Heights are from the pipe axis; the stem axis is vertical.
- Job: the pressure shell of a DN50 gate valve, in which a rubber-covered wedge rises 52 mm.
- Pipe: PN16 flanges, 165 mm across, four 19 mm holes on 125 mm straddling the centre lines, 150 ± 2 mm face to face, 50 mm bore.
- Wedge, shut: two lips slope 7°, closing downward, with crests 16 mm from the stem axis at height 0, to be squeezed 0.75 mm. Its round bottom, radius about 25.65 mm where it seals, wants 0.8 mm. It is 67 mm wide across the pipe.
- Two guide shoes on the wedge, 9.2 mm wide, reach 41.5 mm from the stem axis.
- Bonnet: flat joint at 91 mm; four M10 screws at ±27 mm along and ±49.5 mm across the pipe, reaching 15.5 mm in.
- Loads: 16 bar, 24 bar on test; 4.3 kN sideways and 9 kN down from the wedge.
- Sandy water, 0 to 80 °C. It stands upright unaided.
- 3,000 a year; one sand core at most.

The shell has to hold 24 bar and give the wedge true seats from a single core. I cast it in ductile iron, parted through the pipe and stem axes, with a T-shaped core for bore and chamber. Walls round the water are about 5.5 mm or more. A flat strip clamped across the 70 mm chamber would see 2.4 x 70² / (2 x 5.5²) = 194 MPa on test, under a yield of about 320.

All surfaces but the threads get 0.25 mm of epoxy, so I draw the seats at 15.5 mm and the floor at radius 25.1 mm, and the coat brings them to the wanted squeeze. The floor runs on from the bore without a pocket, so sand is washed through. The seats have 2 mm round edges, which the rubber can slide over.

The guide channels are 11 mm wide, or 10.5 over the coat, which leaves the shoes 0.65 mm a side for casting scatter. Flanges and rim are machined. The M10 threads run 20.5 mm deep, past the screws' ends. A flat foot under each flange keeps the body upright.

The model, in CadQuery:

```python
"""Body."""

import cadquery as cq
from math import cos, hypot, radians, sin, tan

DRAFT = 1.2
EDGE = 2
ROOT = 3
BREAK = 0.5
TAPER = tan(radians(DRAFT))
LENGTH, BORE, PIPE_D = 150, 50, 62
FLANGE_D, FLANGE_T = 165, 19
BOLT_CIRCLE, BOLT_HOLE = 125, 19
RAISED_D, RAISED_H, RAISED_BEVEL = 102, 3, 1.5
FACE_GROOVES, FACE_GROOVE_DEEP, FACE_GROOVE_ANGLE = (65, 76, 87), 0.6, 120
FOOT_W, FOOT_T, FOOT_H = 72, 5, 16
AXIS, BOLT_GRIP = FLANGE_D / 2, FLANGE_T - RAISED_H
RIM_Z, LIP_T, LIP_R, LIP_EDGE = 91, 7, 12, 1.8
BAND_Z, BAND_R, TAB_W, TAB_H = 59.5, 8, 42, 4.5
CHEST_X, CHEST_Y, CHEST_Z = 20.5, 48, 14
CHEST_BOW, CHEST_SLOPE, RIDGE_H, RIDGE_W = 4.5, 4.5, 0.7, 3
BELLY_R, BELLY_Y, GUIDE_RIB = 32, 41, 22
SEAT_X, SEAT_SLOPE, SEAT_EDGE = 15.5, 7, 2
FLOOR_R, FLOOR_SLOPE = BORE / 2 + 0.1, 30
CHEST_WALL, CHAMBER_Y, GUIDE_Y, GUIDE_W, GUIDE_EDGE = 5.5, 35, 42.5, 11, 1
SCREW_D = 10
SCREW_PITCH = 1.5
RIM_TAP = 20.5
TAP_RUN = 3
SCREW_X = 27
SCREW_Y = 49.5
SCREWS = [(x, y) for x in (-SCREW_X, SCREW_X) for y in (-SCREW_Y, SCREW_Y)]
JOINT_BOW = 4.5


def slope(angle):
    return tan(radians(angle))


def creases(part, where):
    """The edges at which two faces meet at an angle, picked by their middles."""
    solid = part.val()

    def sharp(edge):
        at = edge.positionAt(0.5)
        if not where(at):
            return False
        n = [face.normalAt(at) for face in edge.ancestors(solid, "Face").Faces()]
        return len(n) == 2 and n[0].dot(n[1]) < 0.99

    return part.edges().filter(sharp)


def bowed(z, x, y, bow):
    """A plan at height z with flat ends and bowed sides."""
    return (
        cq.Workplane("XY", origin=(0, 0, z))
        .moveTo(-x, -y)
        .lineTo(x, -y)
        .threePointArc((x + bow, 0), (x, y))
        .lineTo(-x, y)
        .threePointArc((-x - bow, 0), (-x, -y))
        .close()
    )


def joint_plan(z, margin):
    return bowed(z, SCREW_X, SCREW_Y, JOINT_BOW).offset2D(margin, "arc")


def trough(radius, y, top, length):
    """A prism along the pipe: a round floor, sloping flanks and upright sides."""
    touch_x, touch_y = radius * sin(radians(FLOOR_SLOPE)), -radius * cos(radians(FLOOR_SLOPE))
    knee = y * slope(FLOOR_SLOPE) - radius / cos(radians(FLOOR_SLOPE))
    return (
        cq.Workplane("YZ", origin=(-length / 2, 0, 0))
        .moveTo(touch_x, touch_y)
        .lineTo(y, knee)
        .lineTo(y, top)
        .lineTo(-y, top)
        .lineTo(-y, knee)
        .lineTo(-touch_x, touch_y)
        .threePointArc((0, -radius), (touch_x, touch_y))
        .close()
        .extrude(length)
    )


def symmetric(*points):
    """The points of a polygon from those of its right half."""
    return [*points, *[(-x, y) for x, y in reversed(points)]]


def drafted(points, depth, angle):
    """A polygon on XZ, given counterclockwise, thickened both ways with sharp drafted sides."""
    outer = [cq.Vector(x, y, 0) for x, y in points]
    inner = []
    for before, at, after in zip(outer[-1:] + outer[:-1], outer, outer[1:] + outer[:1]):
        a, b = [cq.Vector(0, 0, 1).cross(v).normalized() for v in (at - before, after - at)]
        inner.append(at + (a + b) * (depth * slope(angle) / (1 + a.dot(b))))
    wires = [
        cq.Wire.makePolygon([cq.Vector(p.x, -y, p.y) for p in ring], close=True)
        for ring, y in ((outer, 0), (inner, depth))
    ]
    return cq.Workplane(obj=cq.Solid.makeLoft(wires)).mirror("XZ", union=True)


def seat(z):
    return SEAT_X + z * slope(SEAT_SLOPE)


def chest_side(z):
    return CHEST_X + (z - CHEST_Z) * slope(CHEST_SLOPE)


def chest_block(top, wall=0):
    """The chest's bowed sides, which open upward, or the room a wall inside them."""
    wires = [bowed(z, chest_side(z) - wall, CHEST_Y, CHEST_BOW).val() for z in (-PIPE_D, top)]
    return cq.Workplane(obj=cq.Solid.makeLoft(wires))


def tapped_hole(depth):
    """An M10 blind hole downward from z = 0, with its drilled run and point."""
    core, floor = (SCREW_D - SCREW_PITCH) / 2, -depth - TAP_RUN
    return turned((0, 0), (SCREW_D / 2, 0), (SCREW_D / 2, -depth), (core, -depth), (core, floor), (0, floor - core * slope(20)))


def bolt_hole(d, depth):
    """A through hole downward from z = 0, with both mouths chamfered."""
    r = d / 2
    return turned((0, 0), (r + BREAK, 0), (r, -BREAK), (r, BREAK - depth), (r + 2 * BREAK, -BREAK - depth), (0, -BREAK - depth))


def turned(*points):
    """A solid about z from points (radius, height)."""
    return cq.Workplane("XZ").polyline(points).close().revolve(360, (0, 0, 0), (0, 1, 0)).val()


def pipe_end():
    """One flange with its foot and its length of pipe; the back is drafted from the parting at y = 0."""
    back, face = LENGTH / 2 - FLANGE_T - 1, LENGTH / 2 - RAISED_H
    foot = (
        cq.Workplane("YZ", origin=(back, 0, 0))
        .polyline(symmetric((FOOT_W / 2, -AXIS), (FOOT_W / 2 + 2, FOOT_H - AXIS)))
        .close()
        .extrude(FOOT_T + 1)
        .edges("|X")
        .edges("<Z")
        .fillet(ROOT)
    )
    draft = (
        cq.Workplane("XY", origin=(0, 0, -FLANGE_D))
        .polyline([(back, 0), (back + FLANGE_D * TAPER, FLANGE_D), (0, 0), (back + FLANGE_D * TAPER, -FLANGE_D)])
        .close()
        .extrude(2 * FLANGE_D)
    )
    end = (
        cq.Workplane("YZ", origin=(back, 0, 0))
        .circle(FLANGE_D / 2)
        .extrude(face - back)
        .edges(">X")
        .fillet(EDGE)
        .union(foot)
        .cut(draft)
    )
    end = creases(end, lambda at: at.x < back + 2 and abs(at.y) > 1).fillet(EDGE)
    end = end.union(cq.Workplane("YZ").circle(PIPE_D / 2).extrude(face))
    return creases(end, lambda at: at.x > 1 and abs(hypot(at.y, at.z) - PIPE_D / 2) < 0.1).fillet(ROOT + 1)


def chest():
    """The wedge chamber from outside: chest, narrower belly and the ribs that house the guides."""
    upper = (
        cq.Workplane("YZ", origin=(-LENGTH, 0, 0))
        .polyline(symmetric((BELLY_Y, CHEST_Z - 1), (CHEST_Y, CHEST_Z), (CHEST_Y, RIM_Z)))
        .close()
        .extrude(2 * LENGTH)
    )
    part = (
        chest_block(RIM_Z - LIP_T)
        .intersect(trough(BELLY_R, BELLY_Y, CHEST_Z, 2 * LENGTH).union(upper))
        .union(trough(BELLY_R, CHEST_Y, CHEST_Z + EDGE, GUIDE_RIB))
    )
    return creases(part, lambda at: at.z < BAND_Z).fillet(EDGE)


def rim():
    """The band that takes the bonnet screws, and its lip."""
    profile = symmetric((TAB_W / 2 - TAB_H, BAND_Z - TAB_H), (TAB_W / 2, BAND_Z), (AXIS, BAND_Z), (AXIS, LENGTH))
    part = joint_plan(0, BAND_R).extrude(RIM_Z).intersect(drafted(profile, AXIS, DRAFT))
    part = creases(part, lambda at: at.z < BAND_Z + EDGE).fillet(EDGE)
    part = part.union(joint_plan(RIM_Z - LIP_T, LIP_R).extrude(LIP_T))
    return creases(part, lambda at: at.z > RIM_Z - LIP_T - 1).fillet(LIP_EDGE)


def body_outside():
    body = chest().union(rim())
    body = creases(body, lambda at: CHEST_Z + ROOT < at.z < BAND_Z + ROOT).fillet(EDGE)
    end = pipe_end()
    body = body.union(end).union(end.mirror("YZ"))
    body = creases(body, lambda at: abs(hypot(at.y, at.z) - PIPE_D / 2) < 0.1).fillet(ROOT)
    # the parting seam, a low ridge up chest and band
    band, step = SCREW_X + JOINT_BOW + BAND_R + RIDGE_H, BAND_Z + EDGE + 1
    ridge = symmetric(
        *[(chest_side(z) + CHEST_BOW + RIDGE_H, z) for z in (BORE / 2, step)], (band, step), (band, RIM_Z - LIP_T / 2)
    )
    return body.union(drafted(ridge, RIDGE_W / 2, 35))


def waterway(bore_end=LENGTH / 2, top=RIM_Z):
    """Bore, wedge chamber with its two sloping, round-edged seats, and guide channels; the floor has no pocket."""
    room = (
        cq.Workplane("XZ", origin=(0, GUIDE_Y, 0))
        .polyline(symmetric((seat(-BORE), -BORE), (seat(top), top)))
        .close()
        .extrude(2 * GUIDE_Y)
        .intersect(chest_block(top, CHEST_WALL))
        .union(cq.Workplane("ZY", origin=(bore_end, 0, 0)).circle(BORE / 2).extrude(2 * bore_end))
    )
    room = creases(
        room, lambda at: abs(at.x) < bore_end / 2 and abs(hypot(at.y, at.z) - BORE / 2) < 0.1
    ).fillet(SEAT_EDGE)
    room = room.intersect(trough(FLOOR_R, CHAMBER_Y, top, 2 * LENGTH))
    room = creases(
        room, lambda at: abs(at.y) > CHAMBER_Y - 1 and abs(at.x) > 1 and at.z < top - 1
    ).fillet(EDGE)
    guides = trough(FLOOR_R, GUIDE_Y, top, GUIDE_W).edges("|Z").fillet(EDGE)
    room = room.union(guides)
    return creases(
        room, lambda at: abs(at.y) > CHAMBER_Y - 1 and abs(at.x) < GUIDE_W and 0 < at.z < top - 1
    ).fillet(GUIDE_EDGE)


def raised_face():
    """The gasket face with its three grooves and the chamfer of the bore's mouth, about z."""
    face, half = LENGTH / 2, FACE_GROOVE_DEEP * slope(FACE_GROOVE_ANGLE / 2)
    grooves = [p for d in reversed(FACE_GROOVES) for p in ((d / 2 + half, face), (d / 2, face - FACE_GROOVE_DEEP), (d / 2 - half, face))]
    return turned((0, face - RAISED_H), (RAISED_D / 2, face - RAISED_H), (RAISED_D / 2 - RAISED_BEVEL, face), *grooves,
                  (BORE / 2 + BREAK, face), (BORE / 2 - BREAK, face - 2 * BREAK), (0, face - 2 * BREAK))


body = body_outside()
bolt = bolt_hole(BOLT_HOLE, BOLT_GRIP)
for side in ("YZ", "ZY"):
    end = cq.Workplane(side)
    body = body.union(cq.Workplane(obj=raised_face().moved(end.plane.location)))
    bolts = (
        end.workplane(offset=LENGTH / 2 - RAISED_H)
        .polarArray(BOLT_CIRCLE / 2, 45, 360, 4)
        .eachpoint(lambda at: bolt.moved(at), True)
    )
    body = body.cut(bolts)
body = body.cut(waterway())
tap = tapped_hole(RIM_TAP)
taps = cq.Workplane("XY", origin=(0, 0, RIM_Z)).pushPoints(SCREWS).eachpoint(lambda at: tap.moved(at), True)
body = body.cut(taps)

result = body
```
